Design the left upright of a benchtop robot's bridge; it also hides the wiring. 200 a year, with a right-hand partner of the same section.

Datum: bottom of the inner face, on its centre line; y rearwards, z up, mm.
- Base seat, up to z 88: M6 screws from inside at y ±17, z 17 and 60; 4 mm dowels at (-17, 7) and (17, 80).
- Bridge, z 489 to 587: M6 from inside at y 17, z 528 and 548; dowels at y 17, z 502 and 574; M5 screws from outside at y -17, z 503 and 573.
- Seven leads enter and leave through 17 mm bushes at y 31.5, z 39 and 568.
- A motor cover needs two M3 screws in the rear face, 11.5 out from the inner face, z 507 and 559.
- 3 mm caps close both ends; the upper finishes level with the bridge.

Load: 50 N sideways at the bridge, which keeps the top upright. Sway under 0.1 mm.

Wiring inside and threads from inside call for a hollow section with solid places. I use a three-chamber 6063 extrusion, 23 x 90 mm, with 4 mm walls and two 10 mm webs at y ±17. All M6, M5 and dowel holes land in the webs, and so do the M3 cap threads. The rear chamber, 19 x 15 mm, carries the leads.

Sideways second moment is 73,800 mm⁴. Over the free 401 mm, sway is 50 x 401³/(12 x 69,000 x 73,800) = 0.05 mm.

Two columns a machine need about 230 m of section a year, which suits an extrusion die. Each column is sawn to 584 mm. Dowel holes are reamed on the mill in one set-up with the inner threads, because a drill jig would not hold their spacing over more than half a metre. The other holes use a jig.

The cable holes are 17.5 mm, so the bushes pass freely and only the dowels place the column. It is powder coated with its seats masked.

The model, in CadQuery:

```python
"""Left column. Its origin lies in the middle of the section, 11.5 mm outward of the brief's datum: the inner face is at x = 11.5."""

import cadquery as cq

SIDES = (-1, 1)
PITCH = {3: 0.5, 4: 0.7, 5: 0.8, 6: 1}
TAP_DRILL = {3: 2.5, 4: 3.3, 5: 4.2, 6: 5}
CLEARANCE = {3: 3.4, 4: 4.5, 5: 5.5, 6: 6.6}
FLAT_HEAD = 2.24  # ISO 10642, times the thread
DOWEL_L = 12
DOWEL_FREE = 4.03
DOWEL_SEAT = DOWEL_L / 2
LEAD_IN = 0.5
BASE_X = 170
FOOT_H = 25
COLUMN_T, COLUMN_Y, COLUMN_WALL, COLUMN_WEB, CAP_T = 23, (70, 160), 4, 10, 3
COLUMN_X, COLUMN_MID = BASE_X + COLUMN_T, sum(COLUMN_Y) / 2
WEB_Y = (COLUMN_MID - 17, COLUMN_MID + 17)
BRIDGE_TOP, BRIDGE_H = 615, 98
BRIDGE_MID = BRIDGE_TOP - BRIDGE_H / 2
COLUMN_FOOT_DOWELS = list(zip(WEB_Y, (35, 108)))
COLUMN_TOP_DOWELS = [(WEB_Y[1], BRIDGE_MID + s * 36) for s in SIDES]
COLUMN_FOOT_SCREWS = [(y, z) for y in WEB_Y for z in (45, 88)]
COLUMN_OUTER_SCREWS = [(WEB_Y[0], BRIDGE_MID + s * 35) for s in SIDES]
COLUMN_INNER_SCREWS = [(WEB_Y[1], BRIDGE_MID + s * 10) for s in SIDES]
DUCT_Y, DUCT_D, DUCT_LOW, DUCT_HIGH = 146.5, 17, 67, BRIDGE_MID + 30  # cable way up each column
DUCT_CLEAR_D = DUCT_D + 0.5  # each bush grips in its side member or end block and passes the column's wall freely, so the dowels alone place the column
MOTOR_BOX_X = (-167, -68)
MOTOR_BOX_SCREWS = [(x, z) for x in (MOTOR_BOX_X[0] - 14.5, MOTOR_BOX_X[1] + 14.5) for z in (535, 587)]


def drill(body, face, points, d, depth):
    return body.copyWorkplane(face).pushPoints(points).hole(d, depth)


def tap(body, face, points, m, depth):
    """A blind thread, drilled three pitches deeper."""
    body = drill(body, face, points, TAP_DRILL[m], depth + 3 * PITCH[m])
    return drill(body, face, points, m, depth)


def ream(body, face, points, d, depth):
    """A blind dowel hole."""
    body = drill(body, face, points, round(d - 0.2, 1), depth + 1)
    return body.copyWorkplane(face).pushPoints(points).cskHole(d, d + 2 * LEAD_IN, 90, depth)


COLUMN_CHAMBERS = [(COLUMN_Y[0] + COLUMN_WALL, WEB_Y[0] - COLUMN_WEB / 2), (WEB_Y[0] + COLUMN_WEB / 2, WEB_Y[1] - COLUMN_WEB / 2), (WEB_Y[1] + COLUMN_WEB / 2, COLUMN_Y[1] - COLUMN_WALL)]
COLUMN_Z = (FOOT_H + CAP_T, BRIDGE_TOP - CAP_T)
COLUMN_AT = (-BASE_X - COLUMN_T / 2, COLUMN_MID, COLUMN_Z[0])
COLUMN_R = 1.5


def make_left_column():
    """Modelled in the machine's sizes, then moved to the piece's own origin; its seats at foot and top are masked for the powder."""
    length = COLUMN_Z[1] - COLUMN_Z[0]
    inner = cq.Workplane("YZ", origin=(-BASE_X, 0, 0))
    outer = cq.Workplane("ZY", origin=(-COLUMN_X, 0, 0))
    back = cq.Workplane("ZX", origin=(0, COLUMN_Y[1], 0))
    foot = cq.Workplane("YX", origin=(COLUMN_AT[0], 0, COLUMN_Z[0]))
    top = cq.Workplane("XY", origin=(COLUMN_AT[0], 0, COLUMN_Z[1]))

    body = (
        cq.Workplane("XY", origin=COLUMN_AT)
        .rect(COLUMN_T, COLUMN_Y[1] - COLUMN_Y[0])
        .extrude(length)
        .edges("|Z")
        .fillet(COLUMN_R)
    )
    for low, high in COLUMN_CHAMBERS:
        chamber = (
            cq.Workplane("XY", origin=(COLUMN_AT[0], (low + high) / 2, COLUMN_Z[0]))
            .rect(COLUMN_T - 2 * COLUMN_WALL, high - low)
            .extrude(length)
            .edges("|Z")
            .fillet(0.5)
        )
        body = body.cut(chamber)

    body = tap(body, inner, COLUMN_FOOT_SCREWS + COLUMN_INNER_SCREWS, 6, 15)
    body = ream(body, inner, COLUMN_FOOT_DOWELS + COLUMN_TOP_DOWELS, DOWEL_FREE, DOWEL_SEAT + 1)
    body = (
        body.copyWorkplane(outer)
        .pushPoints([(z, y) for y, z in COLUMN_OUTER_SCREWS])
        .cskHole(CLEARANCE[5], FLAT_HEAD * 5, 90)
    )
    body = drill(body, inner, [(DUCT_Y, z) for z in (DUCT_LOW, DUCT_HIGH)], DUCT_CLEAR_D, COLUMN_WALL)
    body = tap(body, foot, [(y, 0) for y in WEB_Y], 3, 6)
    body = tap(body, top, [(0, y) for y in WEB_Y], 3, 6)
    body = drill(body, back, [(z, x) for x, z in MOTOR_BOX_SCREWS[:2]], 3, COLUMN_WALL)

    return body.translate(tuple(-c for c in COLUMN_AT))


result = make_left_column()
```
